This is the rigid back of a suction cup on a hand-portable glass lifter. A rubber pad, which seals on a 270 mm circle, is moulded round its edge and must not peel off.

Datum: disc axis and top face.
- A bracket with a 70 x 72.5 mm foot stands on the centre. Four M8 screws on a 44 x 26 mm pattern, the 26 mm towards the air port, reach 11 mm below the face.
- The air port lies 70 mm from the axis. It takes a G1/4 valve with 8 mm of thread, over a strainer 11.6 mm in diameter and 5.8 mm high.
- Air may pass nowhere else.
- Loads: 1.67 kN of pull, or 0.74 kN sideways at 37 mm above the face.
- The mould needs a surface to centre the disc by.
- Four go on each lifter, 1,200 a year, so weight counts.

The screws set the thickness. They need 13 mm of thread in a flat-bottomed 15 mm hole, and the hole must stay blind to be airtight. With 2 mm left below it, the disc is 17 mm thick.

At that thickness a steel disc would weigh about 6.1 kg; 6061 weighs 2.1 kg. It is turned on both sides from a slice of bar, then drilled and tapped.

The rim is 254 mm across and 10.5 mm thick. Above it the disc steps in to 236 mm, which leaves a 9 mm ledge for the rubber to wrap over, so the pad is held by shape as well as by its bond. A 1 mm radius eases the inner corner.

The middle, 172 mm across, stands 1.5 mm proud. It seats the bracket, and its upright edge centres the disc in a recess in the mould. A flank that sloped at 8.5°, 1.5 mm down over 10 mm out, couldn't: 0.1 mm of play in height would let the disc shift by 0.7 mm. The recess is bored 0.4 mm wider than the edge, because at 170 °C the aluminium outgrows a steel mould by 0.3 mm across the 172. The disc is heated through before the rubber goes in: it then lies within 0.05 mm of centre, whereas a cold one could lie nearly 0.4 mm off, as the hot recess has itself grown by 0.3 mm.

The port is cored 14 mm deep, then narrows to 8 mm. The step carries the strainer.

CAD program (build123d, mm):

```python
"""Cup disc. Its top face, the datum, lies at z = 28; the glass would be the plane z = 0."""

from build123d import *

RIM_Z = 26.5
DISC_R, DISC_TOP, CROWN_R = 118, 28, 86  # the crown's upright edge centres the disc in the mould
DISC_Z, FLANGE_R, FLANGE_TOP, REBATE_R = 11, 127, 21.5, 1  # the flange that the rubber wraps
PORT_Y = -70
PORT_D = 8
CLEVIS_SCREWS = (44, 26)  # M8, with threadlocker
CLEVIS_TAP_D, CLEVIS_TAP_DEPTH, CLEVIS_CORE_D, CLEVIS_CORE_DEPTH = 8, 13, 6.8, 15  # blind, so that they can't leak
G14 = 13.16
G14_CORE = 11.8
G14_TAP = 11
PORT_DEPTH = 14


def disc_section():
    with BuildSketch(Plane.XZ) as section:
        Polygon((0, DISC_Z), (FLANGE_R, DISC_Z), (FLANGE_R, FLANGE_TOP), (DISC_R, FLANGE_TOP), (DISC_R, RIM_Z),
                (CROWN_R, RIM_Z), (CROWN_R, DISC_TOP), (0, DISC_TOP), align=None)
        fillet(section.vertices().sort_by_distance((DISC_R, FLANGE_TOP))[0], REBATE_R)
    return section.sketch


with BuildPart() as disc:
    revolve(disc_section())
    with Locations((0, 0, DISC_TOP)):
        with GridLocations(*CLEVIS_SCREWS, 2, 2):
            CounterBoreHole(CLEVIS_CORE_D / 2, CLEVIS_TAP_D / 2, CLEVIS_TAP_DEPTH, CLEVIS_CORE_DEPTH)
        with Locations((0, PORT_Y)):
            CounterBoreHole(G14_CORE / 2, G14 / 2, G14_TAP, PORT_DEPTH)
            Hole(PORT_D / 2)

result = disc.part
```
